Each stator tooth of a small motor is wound on its own, and a piece at each end must keep the wire off the iron and hold the coil in place. Heights are from the end of the tooth's steel pack; x is the distance from the motor's axis along the tooth.

- Tooth: 7 mm wide from x = 22.6 to 34.8, with the yoke behind it to 39 and a shoe up to 9.6 mm wide in front of it, from 21.5. A 2 mm hole at x = 36.4 can locate the piece.
- Neighbouring teeth stand at 30°. The rotor turns inside x = 21.
- Wire: 1.0 mm over its enamel, wound under tension in three layers, bent round the tooth no tighter than 2.2 mm at its centre. It starts at x = 35.1 on the tooth's centre line, coming down from above.
- Separate film, 0.25 mm thick, covers the tooth's sides and the faces of shoe and yoke toward the coil. It stands 2.5 mm out of the pack at both ends.
- A flat circuit board lies 9.6 mm above the pack at one end and rests on these pieces. Both ends use the same piece.
- Copper at 132 °C, then varnish and baking.
- 288,000 a year.

At 132 °C, and with varnish baked on, I choose PPS with 40 % glass and mould it.

The wire lies on a saddle 6.94 mm wide and 3.87 high. Its top edges have a 1.7 mm radius, which is the wire's 2.2 mm bend less half its thickness, so the first layer lies flat on it. The saddle is hollow underneath with a 1.1 mm wall, so most of it cools evenly. Only at the yoke, where it runs into the outer wall, is it 2.2 mm thick; that spot cools last and may sink a little.

Two walls, 7.5 mm high and about 1 mm thick, keep the layers from sliding toward the rotor or over the yoke. The inner one starts at x = 21.6, clear of the rotor. A notch in the outer wall lets the starting wire in at the bottom of the coil, where later turns don't have to cross it. At the ends of the outer wall two ledges rise to 9.6 mm and carry the board. A tapered peg, 1.94 mm at its root, finds the hole in the yoke and keeps the piece from shifting. It is 0.06 mm smaller than the hole and can't grip, so the winding fixture must press the piece down until the first turns hold it.

CAD program (CadQuery, mm):

```python
"""Tooth insulator. It stands on the stack's end, its tooth along x."""

import cadquery as cq

TOOTH_W = 7
SHOE_X = 22.6
YOKE_X = 34.8
PEG_X, PEG_HOLE = 36.4, 2
FILM_PLAY = 0.03
OVERHANG = 2.5
WIRE_D = 1
WIRE_Y = 4.3
WIRE_BEND = 2.2
END_RISE = 4.4
SADDLE_WALL, INNER_WALL_X, OUTER_WALL_X, WALL_H, LEDGE_H = 1.1, 21.6, 36, 7.5, 9.6
SADDLE_H = END_RISE - WIRE_D / 2 - FILM_PLAY


def saddle(x, length, wall=0):
    """The saddle that the first layer of wire lies on; the film laps its flanks."""
    half, top, draft = TOOTH_W / 2 - FILM_PLAY - wall, SADDLE_H - wall, 0.05
    r = WIRE_BEND - WIRE_D / 2 - wall
    return (
        cq.Workplane("YZ", origin=(x, 0, 0))
        .polyline([(half, 0), (half - draft, top), (draft - half, top), (-half, 0)])
        .close()
        .extrude(length)
        .edges("|X and >Z")
        .fillet(r)
    )


def upright(xa, xb, ya, yb, height):
    """A drafted wall on the stack's end."""
    return (
        cq.Workplane("XY", origin=((xa + xb) / 2, (ya + yb) / 2, 0))
        .rect(xb - xa, yb - ya)
        .extrude(height, taper=0.6)
    )


x0, x1, x2, x3, wide = INNER_WALL_X, SHOE_X - FILM_PLAY, YOKE_X + FILM_PLAY, OUTER_WALL_X, 8.5

insulator = (
    saddle(x1 - 0.3, x2 - x1 + 0.6)
    .union(upright(x0, x1, -5.5, 5.5, WALL_H))
    .union(upright(x2, x3, -wide, wide, WALL_H))
)
for y in (-wide, wide - 2.7):  # ledges for the connection board
    insulator = insulator.union(upright(x2, x3, y, y + 2.7, LEDGE_H))

peg_plate = (
    cq.Workplane("XY")
    .polyline([
        (x3 - 0.5, -wide + 0.5),
        (PEG_X + 0.2, -wide + 0.5),
        (PEG_X + 1.3, -3),
        (PEG_X + 1.3, 3),
        (PEG_X + 0.2, wide - 0.5),
        (x3 - 0.5, wide - 0.5),
    ])
    .close()
    .extrude(1.2)
)
insulator = insulator.union(peg_plate)

# notch for the coil's start
notch = (
    cq.Workplane("XY", origin=(x3, WIRE_Y / 2, OVERHANG))
    .rect(2 * (x3 - x2), WIRE_Y + WIRE_D + 0.3)
    .extrude(WALL_H, taper=-0.6)
)
insulator = insulator.cut(notch)

peg = cq.Solid.makeCone(
    PEG_HOLE / 2 - 0.15, PEG_HOLE / 2 - 0.03, 2.5, pnt=cq.Vector(PEG_X, 0, -2.5)
)
insulator = insulator.union(cq.Workplane(obj=peg))

result = insulator.cut(saddle(x1 + 0.1, x2 - x1 - SADDLE_WALL, SADDLE_WALL))
```
